- Closes the rear of a mobile robot's steel housing and carries its controls.
- Datum: the middle of the knee, a level line across the back. Above it the back leans 18° forward; below, it runs in under the robot at 33° to the vertical.
- The housing is 704 mm wide inside. Its roof lies 165 mm up the slope, and its upper corners are bevelled from 134 mm up.
- The lower face ends 150 mm down, above the chassis.
- Units put in from outside, each with M4 screws 50 mm either side: charging block 79 × 21 mm, 110 mm down; camera 79 × 21 mm, 45 mm up; breaker 63 × 37 mm, 44 mm up and 190 mm to one side.
- Three 22 mm controls, 44 mm up: at 100 mm on both sides, and at 190 mm opposite the breaker.
- Controllers inside give off heat.
- Yearly need: 60.

Two faces meet at 18° + 33° = 51°. One sheet with a single bend makes both, with no seam across the back, and the bend stiffens the wide panel. DC01 steel, 2 mm thick, bends well at a 4 mm inside radius and can be welded into the steel housing.

The outline follows the housing's inside, with about 0.05 mm to spare at each side for the weld, and repeats the bevelled corners.

Every opening is laser-cut in the flat. Windows are 1 mm larger than the units, and the round holes are 22.3 mm. The units' M4 screws go into threads in the sheet itself, so nobody has to hold nuts behind it. Nearly three turns of thread are enough for units of a few hundred grams.

Warm air rises, so the vents lie high: eight upright slots of 60 × 6 mm on each side, about 56 cm² in all.

The model, in CadQuery:

```python
"""Back panel. The origin is the middle of the knee, where the two outer faces would meet. The lower face lies flat on z = 0:
x runs up it, y to the right as seen from behind the robot, and z into the robot."""

from math import atan2, cos, degrees, dist, radians, sin, tan
import cadquery as cq


def both_sides(points):
    return [(x, side * y) for x, y in points for side in ((1, -1) if y else (1,))]


DECK_Z = 455
SEAM = 1
DECK_END = 217
REAR_T, REAR_R, REAR_SLOPE = 2, 4, 6
REAR_HALF, REAR_TOP_HALF, REAR_CHAMFER = 354, 330, 30
REAR_SIDE = ((312, 402), (205, 205), (320, 65), (425, 65), (556, 266))  # (x, z) round the housing's side, x to the rear; the panel's knee lies 2 inside the last
REAR_LEAN = 18
PANEL_HOLE = 22.3
CASTOR_ROOM = 90


def mirrored(half):
    return [*half, *[(x, -y) for x, y in half[::-1] if y]]


def allowance(angle, r, t):
    return radians(abs(angle)) * (r + (0.38 if r <= t else 0.43) * t)


KNEE = (REAR_SIDE[-1][0] - 2, REAR_SIDE[-1][1])  # (x, z)
BACK_UNDERCUT = degrees(atan2(REAR_SIDE[-1][0] - REAR_SIDE[-2][0], REAR_SIDE[-1][1] - REAR_SIDE[-2][1]))
# Middle and window of each unit, measured from the knee along its face
LOW_UNITS = {"Charging block": ((-110, 0), (22, 80))}
HIGH_UNITS = {"Navigation camera": ((45, 0), (22, 80)), "Main breaker": ((44, -190), (38, 64))}
BACK_SCREWS = both_sides([(0, 50)])
RELEASE_AT = (44, 190)
FREEWHEEL_AT = both_sides([(44, 100)])

t, r, angle = REAR_T, REAR_R, BACK_UNDERCUT + REAR_LEAN
setback = (r + t) * tan(radians(angle / 2))  # from the knee to either end of the bend
saved = setback - allowance(angle, r, t) / 2
wide = REAR_HALF - t - 0.05


def up(drop):
    """Distance from the knee up the upper face, to a given drop below the housing's top."""
    slope = radians(REAR_SLOPE)
    depth = (DECK_Z - KNEE[1]) * cos(slope) - (KNEE[0] - DECK_END - SEAM) * sin(slope)
    return (depth - drop) / cos(radians(REAR_LEAN + REAR_SLOPE))


def fit_units(leg, units):
    """Cut each unit's window and its two screw holes."""
    for (x, y), (w, h) in units.values():
        window = cq.Workplane("XY").box(w, h, 4 * t).edges("|Z").fillet(2)
        leg = leg.cut(window.translate((x, y, 0)))
        leg = leg.pushPoints([(x + u, y + v) for u, v in BACK_SCREWS]).circle(4 / 2).cutBlind(t)
    return leg


# Lower face
low = (
    cq.Workplane("XY")
    .polyline(mirrored([(-setback, wide), (CASTOR_ROOM - dist(*REAR_SIDE[-2:]), wide)]))
    .close()
    .extrude(t)
    .edges("|Z and <X")
    .fillet(r + 1)
)
low = fit_units(low, LOW_UNITS)

# Upper face, made flat and then turned up about the knee
vents = [(105 + 2 * saved, side * (150 + 14 * k)) for k in range(8) for side in (-1, 1)]
high = (
    cq.Workplane("XY")
    .polyline(mirrored([(setback, wide), (up(REAR_CHAMFER + 0.8), wide), (up(t + 0.1), REAR_TOP_HALF - 1)]))
    .close()
    .extrude(t)
    .edges("|Z and (not <X)")
    .fillet(r + 1)
)
high = (
    fit_units(high, HIGH_UNITS)
    .pushPoints(vents)
    .slot2D(60, 6)
    .cutBlind(t)
    .pushPoints([RELEASE_AT, *FREEWHEEL_AT])
    .circle(PANEL_HOLE / 2)
    .cutBlind(t)
    .rotate((0, 0, 0), (0, 1, 0), -angle)
)

# Bend between them
bend = (
    cq.Workplane("YZ", origin=(-setback, 0, 0))
    .moveTo(0, t / 2)
    .rect(2 * wide, t)
    .revolve(angle, (0, t + r), (-1, t + r))
)

result = low.union(bend).union(high)
```
